A microphone of 440 g screws by hand into this nut, which turns in a shock mount's hub to aim it and must stay where it is left. From the hub's top face down, the hub has a 25 mm bore to 6.5 mm and a 36 mm recess to 9 mm, where a wave washer (25 × 35 mm, 65 N at 1.2 mm), a 0.5 mm shim and a 1.2 mm circlip for a 25 mm shaft (groove 23.9 × 1.3 mm) go. The microphone has an M25 × 1 thread above a flat shoulder, a nose 21.2 mm across and 14.5 mm long below it, which must come out underneath to free a cable plug, and a screw head that starts 7.55 mm above the shoulder; 4,000 a year.

The nut hangs on the soft suspension, so I turn it from aluminium 6061 to keep it light.

Its sleeve, 24.9 mm across, runs 12.1 mm down through the hub, with the clip's groove from 8.1 to 9.4 mm. The bore is 21.5 mm, which leaves a 1.7 mm wall, and 1.2 mm at the groove. The microphone's shoulder seats 2 mm above the hub, so the nose comes out by 14.5 − 14.1 = 0.4 mm.

Above the seat come a 2 mm relief and 5 mm of thread with a wide lead. The top is 7 mm above the seat and clears the screw head by 0.55 mm.

The grip is 35 mm across with 85 straight teeth. A 30 mm step holds it 1 mm off the hub, so the teeth don't rub. The wave washer gives about 0.2 × 65 × (14 + 15) = 380 N mm of friction: enough to hold the aim, easy to turn.

The part in FreeCAD (millimetres):

```python
"""Nut. Its grip is a cut straight knurl."""

from math import cos, radians, sin

import FreeCAD as App
import Part
from FreeCAD import Vector

SPIGOT_D = 25
RELIEF_W = 2
HUB_H = 9
RECESS_H = 2.5
NUT_D, NUT_H, NUT_STEP_D, NUT_STEP, KNURLS, KNURL_MODULE, NUT_EDGE, NUT_LEAD = 35, 9, 30, 1, 85, 0.4, 0.7, 1.2
NUT_SEAT, NUT_RELIEF_D, PASSAGE_D, SLEEVE_D, SLEEVE_H = 2, 25.4, 21.5, 24.9, 12.1
WAVE_H, SHIM_T, CLIP_T, CLIP_GROOVE_D, CLIP_GROOVE_W = 1.2, 0.5, 1.2, 23.9, 1.3  # DIN 988 and DIN 471
CLIP_Z = RECESS_H - HUB_H - WAVE_H - SHIM_T - CLIP_T  # below the nut's shoulder


def turned(*points):
    """A half section, from (radius, height) points, revolved about Z."""
    outline = [Vector(r, 0, z) for r, z in points]
    face = Part.Face(Part.makePolygon(outline + outline[:1]))
    return face.revolve(Vector(0, 0, 0), Vector(0, 0, 1), 360)


def polar(r, angle):
    return r * cos(radians(angle)), r * sin(radians(angle))


tip, root, pitch = NUT_D / 2, NUT_D / 2 - 2.25 * KNURL_MODULE, 360 / KNURLS
tooth = [(root, -0.38), (tip, -0.12), (tip, 0.12), (root, 0.38)]

knurl = [Vector(*polar(r, (k + share) * pitch), NUT_STEP) for k in range(KNURLS) for r, share in tooth]
grip = Part.Face(Part.makePolygon(knurl + knurl[:1])).extrude(Vector(0, 0, NUT_H - NUT_STEP))
grip = grip.common(turned((0, 0), (tip + NUT_H - NUT_EDGE, 0), (tip - NUT_EDGE, NUT_H), (0, NUT_H)))

step = Part.makeCylinder(NUT_STEP_D / 2, NUT_STEP)
sleeve = Part.makeCylinder(SLEEVE_D / 2, SLEEVE_H, Vector(0, 0, -SLEEVE_H))
clip_groove = Part.makeCylinder(SLEEVE_D, CLIP_GROOVE_W, Vector(0, 0, CLIP_Z)).cut(
    Part.makeCylinder(CLIP_GROOVE_D / 2, CLIP_GROOVE_W, Vector(0, 0, CLIP_Z))
)
bore = turned(
    (0, -SLEEVE_H),
    (PASSAGE_D / 2, -SLEEVE_H),
    (PASSAGE_D / 2, NUT_SEAT),
    (NUT_RELIEF_D / 2, NUT_SEAT),
    (NUT_RELIEF_D / 2, NUT_SEAT + RELIEF_W),
    (SPIGOT_D / 2, NUT_SEAT + RELIEF_W),  # M25 x 1
    (SPIGOT_D / 2, NUT_H - NUT_LEAD),
    (SPIGOT_D / 2 + NUT_LEAD, NUT_H),
    (0, NUT_H),
)

result = grip.fuse(step).fuse(sleeve).cut(clip_groove).cut(bore).removeSplitter()
Part.show(result)
```
